We need the idle roll that presses 2.0 mm steel welding wire into the V-groove of a driven roll. The driven roll is 40 mm in diameter, and the wire's centre runs 20.0 mm from its axis. Your roll's axis stands 35.3 mm from the same axis when wire is in.

It turns on a 608 ball bearing (8 x 22 x 7), whose middle must lie in the wire's plane. A hinged arm holds the bearing in a window 10.5 mm wide and 36 mm long. The spring presses the wire with 570 N.

The rims of the two rolls must not touch, or the wire loses its grip. Wire at up to 400 m/h and flux dust wear the surface. Quantity: 60 a year.

The axes leave 35.3 - 20.0 = 15.3 mm to the wire's centre, so I choose a rim of 30 mm and a groove 0.7 mm deep. The wire then holds the two rims about 0.3 mm apart, and all 570 N go through it.

The groove is round with the wire's own 1 mm radius, which spreads the force instead of flattening the wire. Under it 3.3 mm of steel remain over the bearing. 42CrMo4 is hardened against wear, and the bearing's bore is ground afterwards for a press fit.

The roll is 9 mm wide and clears the window by 0.75 mm a side. A shoulder 1 mm thick at one end stops the 7 mm bearing exactly under the groove, so the load doesn't tilt it. The other end is open for pressing the bearing in.

The model, in CadQuery:

```python
"""Pressure roll."""

import cadquery as cq

wire_d = 2
edge = 0.5  # lead-in on turned corners
shoulder_edge = 0.3
tight = 0.02  # the bearing's bore is half that much under size
bearings = {608: (8, 22, 7), 6001: (12, 28, 8), 6005: (25, 47, 12), 6201: (12, 32, 10), 6805: (25, 37, 7), 6903: (17, 30, 7)}
press_d, press_w, press_groove = 30, 9, 0.7
shoulder_d = 20


def make_pressure_roll():
    """The shoulder sets its bearing under the groove."""
    _, seat_d, seat_w = bearings[608]
    roll = (
        cq.Workplane("XY", origin=(0, 0, -press_w / 2))
        .circle(press_d / 2)
        .circle(shoulder_d / 2)
        .extrude(press_w)
    )
    seat = (
        cq.Workplane("XY", origin=(0, 0, -seat_w / 2))
        .circle((seat_d - tight / 2) / 2)
        .extrude(press_w)
    )
    roll = (
        roll.cut(seat)
        .faces(">Z").edges().chamfer(edge)
        .faces("<Z").edges(cq.selectors.RadiusNthSelector(-1)).chamfer(edge)
        .edges(cq.selectors.RadiusNthSelector(0)).chamfer(shoulder_edge)
    )
    groove = (
        cq.Workplane("XZ")
        .moveTo((press_d + wire_d) / 2 - press_groove, 0)
        .circle(wire_d / 2)
        .revolve(360, (0, 0, 0), (0, 1, 0))
    )
    return roll.cut(groove)


result = make_pressure_roll()
```
